- Four of these hold a round tube furnace together between its two end plates, and guide its insulation rings.
- End plates: 5 mm thick, inner faces 722 mm apart. M6 × 16 screws pass through them, 174 mm from the furnace's axis.
- Rings: 24 layers of ceramic fibre slide down over the parts, which lie in 13 mm wide notches in the rims. No ring may turn by more than 0.5°.
- Shell: stainless steel 304, 185.8 mm inside radius, 721.5 mm high. It stands on the lower plate and must not touch the upper one, hot or cold.
- The squeezed gaskets between the rings push the plates apart with an estimated 2.3 kN.
- The finished furnace, 55 kg, should be liftable by M6 eye bolts at the top.
- Temperature there: around 100 °C.
- 48 are needed each year.

The length does the main work. All four rods are faced to 722 mm, so the plates end up parallel and the upper one seats on the rods, 0.5 mm above the shell. I make them from 304, like the shell, so both grow alike when hot and the gap stays. Bare stainless steel also needs no coating that the rings could scrape off.

At 12 mm diameter a rod has 0.5 mm of play on each side in its notch. At 174 mm radius that lets a ring turn by 0.17° either way. It also leaves 5.8 mm to the shell.

Each end is drilled and tapped M6, 16 mm deep. The plate's screw reaches 11 mm in, and once it is out an eye bolt fits the same thread. Change only one screw at a time: together they hold the upper plate down against the gaskets' 2.3 kN. A quarter of the gaskets' push is 575 N; over the 85 mm² around the thread that is 7 MPa.

The ends have 0.5 mm chamfers. The bar goes through the lathe's spindle, so only its ends are machined.

The part in FreeCAD (millimetres):

```python
"""Tie rod."""

import FreeCAD as App
import Part
from FreeCAD import Vector

M6 = 6
END_CHAMFER = 0.5
SHELL_H = 722
ROD_D = 12
ROD_HOLE_L = 16


def drill(piece, places, d, depth):
    """Holes from the given places, each along its direction."""
    holes = [Part.makeCylinder(d / 2, depth, seat, direction) for seat, direction in places]
    return piece.cut(holes)


rod = Part.makeCylinder(ROD_D / 2, SHELL_H, Vector(0, 0, -SHELL_H / 2))
rod = rod.makeChamfer(END_CHAMFER, [e for e in rod.Edges if isinstance(e.Curve, Part.Circle)])
rod = drill(
    rod,
    [
        (Vector(0, 0, SHELL_H / 2), Vector(0, 0, -1)),
        (Vector(0, 0, -SHELL_H / 2), Vector(0, 0, 1)),
    ],
    M6,
    ROD_HOLE_L,
)

result = rod
Part.show(result)
```
